- Job: the float of a 120 kg lake buoy. It must displace at least 180 litres and keep floating when holed.
- Datum: centre of its top face; bearings about the vertical axis.
- Steel plates lie on top and underneath, and end up 499 mm apart on steel tubes. They must still grip the float after 1.7 mm of cold shrinkage.
- Centre: a welded well, 266 mm outside, ending 483 mm down.
- Bearings 90, 210, 330°: tubes of 25.4 mm at radius 250; ribs 5 mm thick and up to 50 mm deep, from the well to the tubes; M8 weld nuts 6.5 mm deep, 240 mm out and 103 mm to each side.
- Bearings 30, 150, 270°, radius 305: pipes of 114.3 mm. Their 130 x 80 mm threaded fittings end 387 mm down and need hand room below.
- Load: 2,000 N between float and top plate. Boat knocks, sun.
- Width limit 1,000 mm. 120 a year.

Closed-cell foam stays buoyant when cut, which a hollow float does not. The core is routed from a block, half from each side, so every bore and pocket opens to the top or the underside. It is cut 3 mm under its finished outside for a sprayed skin. Bores, pockets and the plates' seats are masked and stay bare: with skin in them the pipes and tubes would not go in, and the plates would meet 508 mm of float.

The core is 858 mm across and 502 mm high. That is 3 mm more than the plates' final gap, so they stay pressed into the foam after it shrinks 1.7 mm. The 2,000 N spreads over the top plate at less than 0.015 MPa.

The well bore is 272 mm, to clear the weld seams. Port bores are 114.7 mm, which leaves a thin bed for sealant. The lower 115 mm narrows to a 590 mm foot, notched at 85 mm radius round each port; without the notches the foot would cover part of the threaded fittings. Outside each fitting's socket the foam thins to 1.3 mm at the lower edge, where the fitting backs it.

CAD program (CadQuery, mm):

```python
"""Hull."""

import math
import cadquery as cq

LOBES = (90, 210, 330)  # bearings of the steel tubes and ribs; the weld nuts lie to each side
PORTS = (30, 150, 270)  # bearings of the pipes
SKIN = 3  # sprayed polyurea
HULL_R, HULL_H = 864 / 2 - SKIN, 508 - 2 * SKIN
SHOULDER_H, SHOULDER_ANGLE, SHOULDER_BLEND, BILGE_Z = 60, 41, 15, -288
BILGE_ANGLE, STEP_R, STEP_H, STEP_CHAMFER, STEP_NOTCH_R = 30, 295, 115, 8, 85
BELLY_Z = STEP_H - HULL_H
DECK_R = HULL_R - SHOULDER_H * math.tan(math.radians(SHOULDER_ANGLE))
BILGE_R = HULL_R - (BILGE_Z - BELLY_Z) * math.tan(math.radians(BILGE_ANGLE))
PORT_R, PORT_BORE, SOCKET_BORE = 305, 114.7, 131  # the pipes and their threaded fittings are bedded in sealant
WELL_BORE, WELL_MOUTH, NUT_POCKET_H = 272, 5, 12  # the bore clears the well's welds
SPACER_BORE, SPACER_MOUTH_D, SPACER_MOUTH_H = 28, 38, 8  # the mouth clears a spacer tube's weld
ADAPTER_SOCKET = 45
ADAPTER_THREAD = 30
ADAPTER_STOP = 5
ADAPTER_L = ADAPTER_SOCKET + ADAPTER_STOP + ADAPTER_THREAD
EYE_R = 250
RIB_ROOT_H = 50
RIB_SLOT_W, RIB_SLOT_H = 20, RIB_ROOT_H + 2
FOOT_BOLT_R = 240
FOOT_BOLT_T = 103


def polar(bearing, r, t=0):
    """A point at radius r on that bearing, t to its left."""
    a = math.radians(bearing)
    return (r * math.cos(a) - t * math.sin(a), r * math.sin(a) + t * math.cos(a))


FOOT_BOLTS = [polar(a, FOOT_BOLT_R, t=s * FOOT_BOLT_T) for a in LOBES for s in (-1, 1)]

hull = (
    cq.Workplane("XZ")
    .polyline([
        (WELL_BORE / 2 + WELL_MOUTH, 0), (WELL_BORE / 2, -WELL_MOUTH), (WELL_BORE / 2, -HULL_H),
        (STEP_R - STEP_CHAMFER, -HULL_H), (STEP_R, STEP_CHAMFER - HULL_H), (STEP_R, BELLY_Z),
        (BILGE_R, BELLY_Z), (HULL_R, BILGE_Z), (HULL_R, -SHOULDER_H), (DECK_R, 0),
    ])
    .close()
    .revolve(360, (0, 0, 0), (0, 1, 0))
    .edges("%CIRCLE")
    .filter(lambda e: e.radius() > STEP_R and e.Center().z > BILGE_Z / 2)
    .fillet(SHOULDER_BLEND)
)

ports = [polar(a, PORT_R) for a in PORTS]
hull = (
    hull.copyWorkplane(cq.Workplane("XY", origin=(0, 0, BELLY_Z)))
    .pushPoints(ports).circle(PORT_BORE / 2).cutBlind(HULL_H)
    .pushPoints(ports).circle(SOCKET_BORE / 2).cutBlind(ADAPTER_L)
    .pushPoints(ports).circle(STEP_NOTCH_R).cutBlind(-STEP_H)
)

hull = (
    hull.copyWorkplane(cq.Workplane("XY"))
    .pushPoints([polar(a, EYE_R) for a in LOBES])
    .cboreHole(SPACER_BORE, SPACER_MOUTH_D, SPACER_MOUTH_H)
    .pushPoints(FOOT_BOLTS).circle(SPACER_BORE / 2).cutBlind(-NUT_POCKET_H)  # room for the weld nuts
)

# room for the deck ribs
rib_slot = cq.Workplane("XY").center(EYE_R / 2, 0).slot2D(EYE_R + RIB_SLOT_W, RIB_SLOT_W).extrude(-RIB_SLOT_H)
for a in LOBES:
    hull = hull.cut(rib_slot.rotate((0, 0, 0), (0, 0, 1), a))

result = hull
```
